The controller of a small robot arm is built up on this part, which then closes the cast base from below. Coordinates are from the arm's turning axis, heights from the foot plane.

- Opening in the base: a stadium 97 x 156 mm, long in y, centred at (0, -29.5), with a bay 93 mm wide that runs to a panel at x = -62.
- Six round foot bosses, 8.8 mm across, stand in it at (±39.8, 23), (0, 46), (±39.8, -82) and (0, -105).
- Four pads at height 3.5 take M3 screws at (±21, 36.4) and (±21, -95.4).
- Eight M3 x 8 self-clinching standoffs for 4.2 mm holes carry the boards: (-35, -70), (26, -70), (26, -43), (-35, -43), (-35, 11), (-35, -31), (38, 11), (38, -31).
- A 10 W resistor has M2.5 screws at (-7, 21) and (7, 37).
- Nothing may touch the surface under the foot.

Make 2,500 a year.

Since the foot must bear on its own bosses, this lid has to stay above the foot plane. The pads are at 3.5 mm, so a 3 mm sheet lies 0.5 mm clear. The M3 screws enter from below in countersinks about 1.7 mm deep, and their heads stay inside the sheet.

I laser-cut it from DC01 steel and zinc-plate it. Steel of this thickness holds the clinched standoffs and gives the resistor's M2.5 screws over five turns of thread, so no nuts are needed inside a closed base. The resistor lies flat on the sheet and sheds its heat there.

The outline follows the opening with a 0.4 mm gap, and ends 0.3 mm short of the panel. Six notches, 10 mm wide and open to the edge, pass the foot bosses with about 0.5 mm all round. That lets the lid go in straight from below with all its boards on it. The panel goes on afterwards, since the boards' sockets reach 1.5 mm into its openings.

CAD program (FreeCAD, mm):

```python
"""Bottom lid. Here z = 0 is its underside, which lies 0.5 mm above the foot plane in the base."""

import math
import FreeCAD as App
import Part
from FreeCAD import Vector

WALL = 3
CLEAR = {2.5: 2.9, 3: 3.4, 4: 4.5, 5: 5.5, 6: 6.6}
BASE_R = 51.5
BASE_L = 162
BASE_Y = BASE_R - BASE_L / 2
PANEL_X = -62
BAY_W = 93
FOOT_R = 46
FOOT_ANGLES = range(30, 360, 60)
FOOT_BOSS = 8.8
LID_R = 42
LID_ANGLES = (60, 120, 240, 300)
LID_T = 3
FEET, LID_SCREWS = ([(r * math.cos(math.radians(a)), r * math.sin(math.radians(a)) + (2 * BASE_Y if a > 180 else 0)) for a in angles]
                    for r, angles in ((FOOT_R, FOOT_ANGLES), (LID_R, LID_ANGLES)))
POWER_BOARD_HOLES = [(-35, -70), (26, -70), (26, -43), (-35, -43)]
CONTROL_BOARD_HOLES = [(-35, 11), (-35, -31), (38, 11), (38, -31)]
RESISTOR_Y = 29
RESISTOR_HOLES = [(-7, -8), (7, 8)]
Z = Vector(0, 0, 1)


def base_outline(inset, bay, reach):
    r = BASE_R - inset
    y0, y1 = BASE_Y - bay / 2, BASE_Y + bay / 2
    x = -math.sqrt(r ** 2 - y1 ** 2)  # where the bay meets the round ends
    top, bottom = Vector(x, y1, 0), Vector(x, y0, 0)
    right_top, right_bottom = Vector(r, 0, 0), Vector(r, 2 * BASE_Y, 0)
    bay_bottom, bay_top = Vector(-reach, y0, 0), Vector(-reach, y1, 0)
    return Part.Face(Part.Wire([
        Part.Arc(top, Vector(0, r, 0), right_top).toShape(),
        Part.LineSegment(right_top, right_bottom).toShape(),
        Part.Arc(right_bottom, Vector(0, 2 * BASE_Y - r, 0), bottom).toShape(),
        Part.LineSegment(bottom, bay_bottom).toShape(),
        Part.LineSegment(bay_bottom, bay_top).toShape(),
        Part.LineSegment(bay_top, top).toShape(),
    ]))


def lid_plate():
    inset = WALL + 0.4
    plate = base_outline(inset, BAY_W - 0.8, -PANEL_X - 0.3).extrude(Z * LID_T)
    corners = [e for e in plate.Edges if e.BoundBox.ZLength > LID_T / 2 and -55 < e.CenterOfMass.x < -30]
    plate = plate.makeFillet(6 + inset, corners)
    width = FOOT_BOSS + 1.2
    for (x, y), a in zip(FEET, FOOT_ANGLES):
        room = Part.makeBox(10, width, LID_T, Vector(0, -width / 2, 0))
        room.Placement = App.Placement(Vector(x, y, 0), App.Rotation(Z, a)) * room.Placement
        plate = plate.cut([Part.makeCylinder(width / 2, LID_T, Vector(x, y, 0), Z), room])
    return plate


def lid_cuts():
    return ([Part.makeCylinder(4.2 / 2, LID_T, Vector(x, y, 0)) for x, y in POWER_BOARD_HOLES + CONTROL_BOARD_HOLES]
            + [Part.makeCylinder(2.5 / 2, LID_T, Vector(x, y + RESISTOR_Y, 0)) for x, y in RESISTOR_HOLES])


def countersink(d, spots):
    """Holes for ISO 10642 screws from the underside."""
    r, head_r = CLEAR[d] / 2, 1.12 * d
    holes = []
    for x, y in spots:
        holes.append(Part.makeCylinder(r, LID_T, Vector(x, y, 0)))
        holes.append(Part.makeCone(head_r, r, head_r - r, Vector(x, y, 0)))
    return holes


lid = lid_plate()
lid = lid.cut(lid_cuts())
lid = lid.cut(countersink(3, LID_SCREWS))

result = lid.removeSplitter()
Part.show(result)
```
